This is the fixed member of a sliding server rail; we need 200,000 a year. Take x from the front bracket's face, y from mid-height and z from the member's back.

Balls of 3 mm run in rows at y ±21.86, z 9.47. With the server out, ten balls at x 31 to 76 press down with 490 N, and ten at x 294 to 339 press up with 300 N.

Neighbours with 3.1 mm holes:
- front bracket, behind: x 30 and 54, y ±17.5
- sleeve, behind: x 71, 306, 440 and 578, y 0
- rear tab, inside: x 641, y ±17.5
- catch plate, inside: x 316.5 and 326, y 10.1

A 6 mm stop head passes through at x 94, y 0. The ball cage's sheet runs at z 2.5 to 2.85. It is fed in first, then must stop at x 45, within y ±4.5. The next member's back is at z 3.9. A latch button ends at x 22, and the rear bracket comes to x 648.5. Greased, indoors.

One constant section, 622 mm long, at this volume means roll forming. I use 1.5 mm S355, punched flat first and zinc plated after.

The track radius is 1.52 mm for a 1.5 mm ball radius. It wraps the ball 26° on the web side and 33° at the free lip, so the ball carries load up and down and can't slip out sideways. Over the tracks the section is just under 50 mm high.

The member runs from x 25 to 647, clear of the button and the rear bracket. The web is flat to y ±21.7, which leaves the rivet holes at ±17.5 about 2.7 mm from the bend. Holes for the rear tab and catch plate are countersunk from behind, so those rivets finish flush. An 8 mm hole lets the stop head through.

The cage stop is a tab 8 mm wide, lanced from the web and bent up 20° once the cage is in. Its tip reaches z 3.4, which crosses the cage's sheet and clears the next member by 0.5 mm.

CAD program (CadQuery, mm):

```python
"""Outer member."""

from math import copysign, cos, radians, sin
import cadquery as cq

T, INNER_T, R = 1.5, 1.2, 1.2       # members and brackets, inner member, inside radius
LOCK_T = 2
LOCK_R = 1.6
TRACK_R = 1.27
WRAP = 26
LIP = 40
OUTER_TRACK_R = 1.52
OUTER_LIP = 33
INNER_ROW, MIDDLE_Z, CAGE_ROOM = 18, 3.9, 0.6
SIN, COS = sin(radians(WRAP)), cos(radians(WRAP))
ARC, OUTER_ARC, CORNER = (r + T / 2 for r in (TRACK_R, OUTER_TRACK_R, R))     # radii of the sheets' middles
LIP_H = (TRACK_R + INNER_T) * sin(radians(LIP))
OUTER_ROW = INNER_ROW + (ARC + OUTER_ARC) * COS
INNER_BALL_Z = T + CAGE_ROOM + LIP_H                                          # over the middle member's back
OUTER_BALL_Z = MIDDLE_Z + INNER_BALL_Z + (ARC + OUTER_ARC) * SIN
OUTER_FLAT = OUTER_BALL_Z - T / 2 - CORNER * (1 + SIN) - OUTER_ARC * SIN
OUTER_WEB = OUTER_ROW + OUTER_ARC * COS - CORNER * (2 - COS)
FRONT = 25
OUTER_END, MIDDLE_END = 647, 635                # short of the rear post; the rear tab carries their outline on
MIDDLE_STROKE = 290
RIVET = 3
SINK = 0.6
FIT = 0.1
STOP_HEAD = 6
RIVET_X, RIVET_Y = (30, 54), 17.5
FRAME_RIVETS = [(x, s * RIVET_Y) for x in RIVET_X for s in (1, -1)]
SLEEVE_RIVETS = [(x, 0) for x in (71, 306, 440, 578)]
DEPTH_STOP_X = 94
TAB_RIVETS = [((MIDDLE_END + OUTER_END) / 2, s * RIVET_Y) for s in (1, -1)]
LANCE_L, LANCE_W, LANCE_SLOT, LANCE_RISE = 6, 8, 1.6, 20    # the cages' stops
OUTER_STOP = (41, -3)
LEVER_X = 604
LEVER_Y = 7
LEVER_TOP = 1
LUG_END = 26
LUG_GAP = 1
LUG_Y = LEVER_TOP + LOCK_R + LOCK_T
CATCH_X, CATCH_Y = LEVER_X + LUG_END + LUG_GAP - MIDDLE_STROKE, LEVER_Y + LUG_Y - LOCK_T
CATCH_RIVETS = [(-15, 0.5), (-24.5, 0.5)]
OVER = cq.Plane(origin=(0, 0, 0), xDir=(1, 0, 0), normal=(0, 0, -1))


def strip(t, start, flat, *bends):
    """Section of sheet that lies on y = 0: a flat from start, then (degrees up, inside radius, flat) for each bend."""
    sides = (-t / 2, t / 2)
    x, y, heading = start + flat, t / 2, 0
    section = cq.Sketch().segment((start, 0), (start, t))
    for side in sides:
        section.segment((start, y + side), (x, y + side))
    for angle, radius, length in bends:
        if angle:
            turn = copysign(radius + t / 2, angle)
            cx, cy = x - turn * sin(heading), y + turn * cos(heading)
            end = heading + radians(angle)
            for side in sides:
                r = turn - side
                section.arc(*[(cx + r * sin(a), cy - r * cos(a)) for a in (heading, (heading + end) / 2, end)])
            x, y, heading = cx + turn * sin(end), cy - turn * cos(end), end
        if length:
            dx, dy = length * cos(heading), length * sin(heading)
            for side in sides:
                px, py = x - side * sin(heading), y + side * cos(heading)
                section.segment((px, py), (px + dx, py + dy))
            x, y = x + dx, y + dy
    section.segment(*[(x - side * sin(heading), y + side * cos(heading)) for side in sides])
    return section.assemble()


def channel(t, x0, x1, web, *bends):
    """A length of symmetric section."""
    half = cq.Workplane("YZ", origin=(x0, 0, 0)).placeSketch(strip(t, 0, web, *bends)).extrude(x1 - x0)
    return half.mirror("XZ", union=True)


def countersink(part, points, shank, depth=SINK):
    """Holes through the part, sunk from its underside."""
    return (
        part.copyWorkplane(cq.Workplane(OVER))
        .pushPoints([(x, -y) for x, y in points])
        .cskHole(shank + FIT, shank + 2 * depth, 90, depth=LOCK_T)
    )


def lance(part, root, is_set):
    """A tab in the part's web, pointing to +y. It is punched free on three sides, and bent up in a die once the cage is in."""
    rise = LANCE_RISE if is_set else 0
    slot = cq.Workplane("XY").box(
        LANCE_W + 2 * LANCE_SLOT, LANCE_L + LANCE_SLOT, T, centered=(True, False, False)
    )
    tab = (
        cq.Workplane("YZ")
        .placeSketch(strip(T, -T, T, (rise, R, LANCE_L - radians(rise) * CORNER)))
        .extrude(LANCE_W / 2, both=True)
    )
    return part.cut(slot.translate((*root, 0))).union(tab.translate((*root, 0)))


is_set = True

part = channel(T, FRONT, OUTER_END, OUTER_WEB, (90, R, OUTER_FLAT), (-WRAP, R, 0), (WRAP + OUTER_LIP, OUTER_TRACK_R, 0))
part = part.cut(
    cq.Workplane("XY").pushPoints(FRAME_RIVETS + SLEEVE_RIVETS).circle((RIVET + FIT) / 2).extrude(T)
)
part = part.cut(                                        # way in for the depth stop
    cq.Workplane("XY").center(DEPTH_STOP_X, 0).circle(STOP_HEAD / 2 + 1).extrude(T)
)
part = countersink(part, [*TAB_RIVETS, *[(CATCH_X + x, CATCH_Y + y) for x, y in CATCH_RIVETS]], RIVET)
part = lance(part, OUTER_STOP, is_set)

result = part
```
